Job: carry the driven end of a pump's lead screw and cover its pulley. Datum: deck level, under the screw's axis, on the face toward the screw; x points away from the screw.

- Screw axis at y = 0, z = 25.5, pushing up to 300 N along +x. A thrust bearing, 14 mm across and 5 long, stands 2 mm proud of the face; a 10 × 6 mm bronze bush behind it centres the 6 mm journal.
- Pulley: 28 mm flanges, from x = 9.05 to 29.05. Its belt drops through the deck.
- Two 5.95 mm rods enter 9.5 mm at y = ±47.5, z = 11.5, and must be free to grow.
- Deck: 8 mm pegs, 0.9 high, at x = 19.5, y = -44 and 54; 4.5 mm holes at x = 13 and 26, y = -30 and 40.
- A 2 mm foam seal, 3.5 mm wide but 2.5 mm behind the pulley, surrounds the belt's opening and wants about 30% squeeze.

Room: x to 35, z to 60. Spills and ethanol occur. 400 a year.

The block is milled from acetal, which resists the ethanol. A pocket from below, 20.5 × 38 mm and 41.5 mm high, houses the pulley, with 2 mm above its flange. Its 6.5 mm corner radii admit a stout cutter for that depth.

Most material stays in front, where the thrust arrives: a 9 mm wall, against 2.5 mm behind the pulley. The bearing sits in a 14.5 mm recess, 3 mm deep. That is deliberately loose, because the bush in its 9.9 mm bore does the centring. The ring of acetal behind the bearing, outside the bush bore's lead-in, sees about 300 / 64 = 5 MPa.

The rod bores are 6 mm and 10 mm deep, so the rods slide and have 0.5 mm to grow. Pits of 8.3 mm take the pegs, and the same pits round the four M4 threads take O-rings. A 1.4 mm recess squeezes the 2 mm foam by 0.6 mm.

The part in build123d (millimetres):

```python
"""Drive block. Origin: on the deck, below the screw's axis, on the face toward the screw."""

from build123d import *

BACK = -57
FRONT = 67
HOLDER_L = 63
DRIVE_L = 32
DRIVE_H = 51
DRIVE_TOP = 54
POCKET_FROM, POCKET, POCKET_R, POCKET_H = 9, (20.5, 38), 6.5, 41.5  # room for the pulley
GASKET_W = 3.5
GASKET_R = 6
GASKET_PLAY = 0.5
GASKET_SEAT = 1.4
DRIVE_SCREWS = [(x, y) for x in (13, 26) for y in (-30, 40)]
HOLDER_PEGS, DRIVE_PEGS = ([(x, y) for y in (-44, 54)] for x in (-HOLDER_L / 2, 19.5))  # only DRIVE_PEGS are used here: they locate the block and take the thrust
PIT_D = 8.3
PIT_DEPTH = 1.2
BLOCK_TAP = 15
TAP_RUNOUT = 2
TAP_DRILL = {3: 2.5, 4: 3.3}
LEAD_IN = 0.4
ROD_D = 6
ROD_Y = 47.5
ROD_Z = 11.5
ROD_SEAT = 10
BUSH_D = 10
BUSH_L = 6
BUSH_SEAT = BUSH_D - 0.1  # 1 % of strain in the acetal
BEARING_D = 14
BEARING_L = 5
BEARING_OUT = 2
BEARING_SEAT_D, BEARING_SEAT = BEARING_D + 0.5, BEARING_L - BEARING_OUT  # the bush behind it centres the screw
SCREW_Z = 25.5
UNDER = (Align.CENTER, Align.CENTER, Align.MAX)
FACE = Plane((0, 0, 0), x_dir=(0, -1, 0), z_dir=(-1, 0, 0))  # looks out of the block, toward the screw


def tapped(d, depth):
    """What drill and tap take out of a blind hole."""
    with BuildPart() as hole:
        Cylinder(d / 2, depth, align=UNDER)
        Cylinder(TAP_DRILL[d] / 2, depth + TAP_RUNOUT, align=UNDER)
    return hole.part


def seat(d, depth):
    """A reamed blind bore with its lead-in."""
    with BuildPart() as bore:
        Cylinder(d / 2, depth, align=UNDER)
        Cone(d / 2, d / 2 + LEAD_IN, LEAD_IN, align=UNDER)
    return bore.part


m4, rod, bush = tapped(4, BLOCK_TAP), seat(ROD_D, ROD_SEAT), seat(BUSH_SEAT, BUSH_L + 1)
with BuildPart() as block:
    with BuildSketch(Plane.YZ):
        Polygon((BACK, 0), (FRONT, 0), (DRIVE_TOP, DRIVE_H), (BACK, DRIVE_H), align=None)
    extrude(amount=DRIVE_L)
    with BuildSketch():
        with Locations((POCKET_FROM + POCKET[0] / 2, 0)):
            RectangleRounded(*POCKET, POCKET_R)
    extrude(amount=POCKET_H, mode=Mode.SUBTRACT)
    with BuildSketch():  # the gasket's recess
        with Locations((POCKET_FROM - GASKET_W - GASKET_PLAY, 0)):
            RectangleRounded(2 * DRIVE_L, POCKET[1] + 2 * (GASKET_W + GASKET_PLAY), GASKET_R, align=(Align.MIN, Align.CENTER))
    extrude(amount=GASKET_SEAT, mode=Mode.SUBTRACT)
    with Locations(FACE):
        with Locations((-ROD_Y, ROD_Z), (ROD_Y, ROD_Z)):
            add(rod, mode=Mode.SUBTRACT)
        with Locations((0, SCREW_Z)):
            Hole(BEARING_SEAT_D / 2, BEARING_SEAT)
        with Locations((0, SCREW_Z, -BEARING_SEAT)):
            add(bush, mode=Mode.SUBTRACT)
    with Locations(*DRIVE_SCREWS):
        add(m4, rotation=(180, 0, 0), mode=Mode.SUBTRACT)
    with Locations(*DRIVE_SCREWS, *DRIVE_PEGS):
        Hole(PIT_D / 2, PIT_DEPTH)

result = block.part
```
